Carbon flakes and film scraps fall onto a ball-screw slide, and the screw needs a roof. The slide's saddle reaches round this roof as it travels.

Take the middle of the slide as datum, at the height of its two end blocks' top faces. The blocks are 12 thick, with outer faces 618 apart, and each has two M3 threads at x = ±15 in the middle of its thickness (y = ±303). Slide and blocks are aluminium. At y = -309 a motor mount stands against the front block and rises 1.5 mm above the datum height. Between the blocks nothing supports the roof. The moving saddle leaves a slot 66 wide: its deck runs 2 mm below the datum height, and the carriage plate 6 mm above it. Neither may touch the roof or its screws. It is wiped wet with solvent. 20 a year.

The roof is a bare strip, so what counts is sag over the 594 mm between the blocks. Screwed down flat at the motor mount and free to slide at the other end, a steel strip 2 mm thick sinks about 0.8 mm under its own weight, which leaves 1.2 of the 2 mm over the saddle. At 1.5 mm it would sink 1.4 and leave only 0.6.

One end slides because the roof would otherwise touch the saddle. Gripped at both ends, even this strip would bow down the whole 2 mm once it was about 3 °C warmer than the aluminium slide, or once both were about 9 °C colder than when it was fitted. So the two holes at y = +303 are slots 3.4 wide and 5 long, along the strip, which let it slide 1 mm either way. Their screws are set with threadlocker a quarter turn short of tight, which leaves the strip about 0.1 mm of play under their heads.

A width of 62 in the 66 mm slot gives 2 mm at each side. Above, the strip takes 2 of the 6 mm and a low M3 head another 1.7, so the carriage plate passes about 2 mm clear. The length of 618 ends flush with the blocks; at the motor mount it has no gap beyond the 0.2 mm that its holes let it shift.

Stainless steel 304 takes wet wiping without a coating that could flake onto the screw. The strip is laser-cut with its two 3.4 holes and two slots and needs no bends.

CAD program (FreeCAD, mm):

```python
"""Slide cover."""

import FreeCAD as App
import Part
from FreeCAD import Vector

CLEAR = {3: 3.4, 4: 4.5, 5: 5.5, 6: 6.6, 8: 9}


def grid(us, vs):
    return [(u, v) for u in us for v in vs]


def row(count, pitch):
    return [(k - (count - 1) / 2) * pitch for k in range(count)]


SHEET = 2
SLIDE_L = 594
END_T = 12
STRIP_W, STRIP_SCREWS = 62, row(2, 30)
STRIP_SLOT = 5  # length of the slots at the sliding end


def holes(shape, d, z0, z1, spots=((0, 0),)):
    """Cut cylinders along Z, from z0 to z1."""
    return shape.cut([Part.makeCylinder(d / 2, z1 - z0, Vector(x, y, z0)) for x, y in spots])


def slots(shape, width, length, z0, z1, spots=((0, 0),)):
    """Cut slots with round ends, which run along Y, from z0 to z1."""
    r, reach = width / 2, (length - width) / 2
    tools = []
    for x, y in spots:
        low, high = y - reach, y + reach
        edges = [
            Part.makeLine(Vector(x + r, low, z0), Vector(x + r, high, z0)),
            Part.Arc(Vector(x + r, high, z0), Vector(x, high + r, z0), Vector(x - r, high, z0)).toShape(),
            Part.makeLine(Vector(x - r, high, z0), Vector(x - r, low, z0)),
            Part.Arc(Vector(x - r, low, z0), Vector(x, low - r, z0), Vector(x + r, low, z0)).toShape(),
        ]
        tools.append(Part.Face(Part.Wire(edges)).extrude(Vector(0, 0, z1 - z0)))
    return shape.cut(tools)


def pad(width, height, z0, z1, radius):
    """Rectangle with round corners."""
    box = Part.makeBox(width, height, z1 - z0, Vector(-width / 2, -height / 2, z0))
    corners = [e for e in box.Edges if e.BoundBox.ZLength > (z1 - z0) / 2]
    return box.makeFillet(radius, corners)


cover = pad(STRIP_W, SLIDE_L + 2 * END_T, 0, SHEET, 2)
fixed, sliding = row(2, SLIDE_L + END_T)  # the fixed end is at the motor mount
cover = holes(cover, CLEAR[3], 0, SHEET, grid(STRIP_SCREWS, (fixed,)))
# The screws in the slots are locked a quarter turn short of tight.
cover = slots(cover, CLEAR[3], STRIP_SLOT, 0, SHEET, grid(STRIP_SCREWS, (sliding,)))

result = cover
Part.show(result)
```
